A chain of links ends here and a steel channel begins. The last link offers a neck of 23 x 85.5 mm that reaches 10.3 mm inside this part's front face, with 6.7 mm eyes on an upright axis 4 mm inside it. The link's rib stands 2.5 mm off that face. The hinge turns 10.7 degrees each way on two pins, 6.5 mm across and 6.25 mm long, with 8 mm heads on a 1.3 mm cone, flush with the 92 x 27.5 mm outline. From 11.75 to 20.75 mm behind the face, a 1 mm channel wraps back and sides up to 10.3 mm forward of mid-depth. It has 3.3 mm holes at 16.25 mm: two in the back at ±30 mm and one in each side, 5.5 mm forward. Right behind this part, an 11 mm long rubber gland fills the channel and grips the cables. It must not go in back to front, so its near face has a notch for a key, 1.5 mm deep, from 11.5 mm forward of mid-depth to the front and from 30.25 to 38 mm above mid-height. The key must also clear the channel's lips, which behind this part cover the front from 37.5 mm above and below mid-height outward. Four 9.5 mm cables run at ±7.5 and ±22.5 mm, easing 1 mm forward; two of 5.7 mm spread at 9 degrees from ±34.7 mm. It takes a 250 N pull. Yearly need: 5,000.

The hinge axis lies only 4 mm inside the face, so a pin seat with an 8 mm head would reach the very edge. Two ears of 6.3 mm radius therefore stand 2.3 mm out over the groove. They leave 2.3 mm of material round each head and still clear the next rib by 0.2 mm.

The part is moulded in PA6-GF30 V0, with slides for pin seats and rivet holes. The mouth is 10.8 mm deep, 0.5 mm more than the neck needs when straight and 0.3 mm more at full swing, when its oval tip reaches deeper. It opens from 24.5 to 25.5 mm at the front to let the neck swing.

A 2 mm comb closes the mouth's floor. By there the earth cables have spread, so their ways sit at ±36.7 mm. All six ways are 2 mm oversize with rounded edges.

The rear steps in 1 mm for the channel, and pads give each rivet 3 mm of plastic. At 250 / 4 = 63 N a rivet, the bearing stress is about 6.5 MPa.

The model, in FreeCAD:

```python
"""Eye cuff. The female end: its mouth takes the last link.

x runs into the part from the middle of the last groove, so the front face is at x = 1.25.
y runs to the back and z up, both from the middle of the section.
"""

import math

import FreeCAD as App
import Part
from FreeCAD import Vector

HEIGHT, DEPTH, CORNER = 92, 27.5, 3  # mates with the range's straight lengths; IEC 61439-6 leaves the section to the maker
FRONT, BACK = -DEPTH / 2, DEPTH / 2
DRAFT, PLAY, ROUND = 0.5, 0.25, 0.4
SIDES = (1, -1)


def pair(x, z):
    return [(x, side * z) for side in SIDES]


WAY_PITCH = 15
WAYS = [WAY_PITCH * k for k in (1.5, 0.5, -0.5, -1.5)]
CABLE_D = 9.5  # over its shrunk-on polyolefin sheath, which runs on through the gland
EARTH_D, EARTH_Z = 5.7, 34.5  # 2 x 10 mm2 of fine tinned strands in XLPE
EARTH_RAKE = 9  # from the last groove, cuff and gland lead each earth cable outward
COMB_PLAY = 2
COMB_R = 0.5
GROOVE = 2.5
WALL = 1.5
FLARE, FLARE_L = 0.5, 3  # the mouth opens out to let the neck swing
PIVOT = 4
EAR_R = 6.3
PIN_D = 6.5
PIN_HEAD = 8
PIN_CONE = 1.3
PIN_WALL, EYE_WALL = 3, 3  # top and bottom of rib and neck
PIN_L = PIN_WALL + PLAY + EYE_WALL
CUFF_END, CUFF_WALL, CUFF_MOUTH, CUFF_COMB = 22, 2.75, 10.8, 2
RIVET_X = 17.5
RIVET_Y = -5.5
RIVET_Z = 30
RIVET_HOLE = 3.3
RIVET_GRIP, RIVET_PAD = 4, 7  # the cuff is thicker under each rivet
SHEET, CHANNEL_START, TONGUE_Y = 1, 13, -10.3
GLAND_LIP = 8.5
TOOTH_L, TOOTH_T, TOOTH_H = 1.5, 2, 7
TOOTH_Z = HEIGHT / 2 - GLAND_LIP - PLAY - TOOTH_H
TUBE_Y = -1


def lean(length):
    """How far a drafted face moves sideways over length."""
    return abs(length) * math.tan(math.radians(DRAFT))


def section(x, inset=0, depth=None, draft=0):
    """The trunking's outline, made smaller by inset, then drawn in by draft."""
    radius = max(CORNER - inset, 0.6) - draft
    y = (depth or DEPTH - 2 * inset) / 2 - draft - radius
    z = HEIGHT / 2 - inset - draft - radius
    corners = []
    for start, cy, cz in [(0, y, z), (90, -y, z), (180, -y, -z), (270, y, -z)]:
        angles = [math.radians(start + turn) for turn in (0, 45, 90)]
        corners.append([Vector(x, cy + radius * math.cos(a), cz + radius * math.sin(a)) for a in angles])
    edges = []
    for k, corner in enumerate(corners):
        edges.append(Part.Arc(*corner).toShape())
        edges.append(Part.LineSegment(corner[2], corners[(k + 1) % 4][0]).toShape())
    return Part.Wire(edges)


def drafted(x, length, inset=0, depth=None):
    """The section at x, run on by length and narrowing with the draft."""
    ends = [section(x, inset, depth), section(x + length, inset, depth, lean(length))]
    return Part.makeLoft(ends, True, True)


def rectangle(x, y, z, width, height):
    """A rectangle across the run, centred on y and z."""
    w, h = width / 2, height / 2
    corners = [(y - w, z - h), (y + w, z - h), (y + w, z + h), (y - w, z + h), (y - w, z - h)]
    return Part.makePolygon([Vector(x, cy, cz) for cy, cz in corners])


def drafted_block(x, length, y, z, width, height, growth):
    """A block along the run, each side of its far end moved out by growth."""
    ends = [
        rectangle(x, y, z, width, height),
        rectangle(x + length, y, z, width + 2 * growth, height + 2 * growth),
    ]
    return Part.makeLoft(ends, True, True)


def cable_ways(play, y=0, earth=EARTH_Z):
    """A hole for each of the six cables, larger than it by play"""
    places = [(CABLE_D, y, z) for z in WAYS] + [(EARTH_D, ey, ez) for ey, ez in pair(0, earth)]
    return [
        Part.makeCylinder((diameter + play) / 2, CUFF_END, Vector(0, cy, cz), Vector(1, 0, 0))
        for diameter, cy, cz in places
    ]


def earth_height(x):
    return EARTH_Z + x * math.tan(math.radians(EARTH_RAKE))


def hollow(x, length, inset, depth=None):
    """A drafted room with a rounded floor."""
    room = drafted(x, length, inset, depth)
    rim = [e for e in room.Edges if abs(e.CenterOfMass.x - (x + length)) < 1e-4]
    return room.makeFillet(ROUND, rim)


def pin_seat(x, side):
    top, down = Vector(x, 0, side * HEIGHT / 2), Vector(0, 0, -side)
    seat = Part.makeCylinder(PIN_D / 2, PIN_L, top, down)
    return seat.fuse(Part.makeCone(PIN_HEAD / 2, PIN_D / 2, PIN_CONE, top, down))


def with_mouth(body, x, depth):
    """The half of a hinge that takes the pins, sunk into the body's face at x."""
    inset, width = PIN_WALL + 0.03, DEPTH - 2 * WALL
    throat = section(x + FLARE_L, inset, width)
    flare = Part.makeLoft([section(x, PIN_WALL, DEPTH - 2 * (WALL - FLARE)), throat], True)
    part = body.cut(flare)
    part = part.cut(hollow(x + FLARE_L, depth - FLARE_L, inset, width))
    ahead = Part.makeBox(2 * EAR_R, 4 * EAR_R, 2 * HEIGHT, Vector(x - 2 * EAR_R, -2 * EAR_R, -HEIGHT))
    for z in (HEIGHT / 2 - PIN_WALL, -HEIGHT / 2):
        ear = Part.makeCylinder(EAR_R, PIN_WALL, Vector(x + PIVOT, 0, z))
        part = part.fuse(ear.common(ahead))
    part = part.removeSplitter()
    for side in SIDES:
        part = part.cut(pin_seat(x + PIVOT, side))
    return part


def with_comb(body, y=0, earth=EARTH_Z):
    """Six ways through the body's cross wall, rounded on both sides"""
    part = body
    for way in cable_ways(COMB_PLAY, y, earth):
        part = part.cut(way)
    rims = [
        e
        for e in part.Edges
        if isinstance(e.Curve, Part.Circle) and len(e.Vertexes) == 1 and abs(e.Curve.Axis.x) > 0.99
    ]
    return part.makeFillet(COMB_R, rims)


def cuff(floor):
    """The long last rib, hollow down to its comb at floor, with a rebate for the channel."""
    part = drafted(GROOVE / 2, CUFF_END - GROOVE / 2)
    part = part.cut(
        drafted_block(CHANNEL_START, CUFF_END, TONGUE_Y + DEPTH / 2, 0, DEPTH, HEIGHT, lean(CUFF_END))
    )
    part = part.fuse(drafted(CHANNEL_START, CUFF_END - CHANNEL_START, SHEET)).removeSplitter()
    part = part.cut(hollow(CUFF_END, floor - CUFF_END, CUFF_WALL))

    length = CUFF_END - floor
    thickness = 2 * (RIVET_GRIP - CUFF_WALL)
    pads = [
        drafted_block(floor, length, y, z, thickness, RIVET_PAD, -lean(length))
        for y, z in pair(BACK - CUFF_WALL, RIVET_Z)
    ]
    pads += [
        drafted_block(floor, length, y, z, RIVET_PAD, thickness, -lean(length))
        for y, z in pair(RIVET_Y, HEIGHT / 2 - CUFF_WALL)
    ]
    part = part.multiFuse(pads).removeSplitter()

    for x, z in pair(RIVET_X, RIVET_Z):
        part = part.cut(Part.makeCylinder(RIVET_HOLE / 2, 2 * CUFF_WALL, Vector(x, BACK, z), Vector(0, -1, 0)))
    part = part.cut(Part.makeCylinder(RIVET_HOLE / 2, 2 * HEIGHT, Vector(RIVET_X, RIVET_Y, -HEIGHT)))
    # keys the gland
    tooth = Part.makeBox(TOOTH_L, TOOTH_T, TOOTH_H, Vector(CUFF_END, FRONT + PLAY, TOOTH_Z))
    return part.fuse(tooth).removeSplitter()


floor = GROOVE / 2 + CUFF_MOUTH + CUFF_COMB

result = with_comb(with_mouth(cuff(floor), GROOVE / 2, CUFF_MOUTH), TUBE_Y / 2, earth_height(floor))
Part.show(result)
```
